Two ball bearings carry the shaft of a drone motor. Something must keep their inner rings apart, so that the axial load can't squeeze the balls sideways.
- Shaft: 12 mm, slid in by hand after the bearings and spacer are in place.
- Bearings: 6901. The shoulders in the housing hold the outer rings 17 mm apart, face to face.
- The inner rings are 15.8 mm outside. The spacer turns with them and must not touch the seals or outer rings.
- The housing bore around it is 21 mm.
- Axial load: 133 N at full thrust. Speed: 4,600 rpm.
- 6,000 a year, at the least cost.

Length is the one size that matters. At 17 mm the inner rings stand exactly as far apart as the outer ones, so neither bearing is loaded by the other. The ring is therefore faced to length after parting off.

The bore is 12.1 mm. The shaft passes by hand, and the spacer can't sit far enough off centre to matter at 4,600 rpm.

The outside is 14.287 mm, plain 9/16 inch bar that needs no turning. That keeps it inside the 15.8 mm inner rings, clear of the seals. The wall left is 1.1 mm, an area of 45 mm², and even the full 133 N would put only 3 MPa on it. Strength doesn't ask for steel, so it is 6061-T6, which drills and parts quickly. It lies between sealed bearings and is left bare.

The model, in CadQuery:

```python
"""Bearing spacer."""

import cadquery as cq

BEARING_W = 6
BEARING_ZS = (8, 31)
SPACER_D, SPACER_BORE, SPACER_L = 14.287, 12.1, BEARING_ZS[1] - BEARING_ZS[0] - BEARING_W

result = cq.Workplane("XY").circle(SPACER_D / 2).circle(SPACER_BORE / 2).extrude(SPACER_L)
```
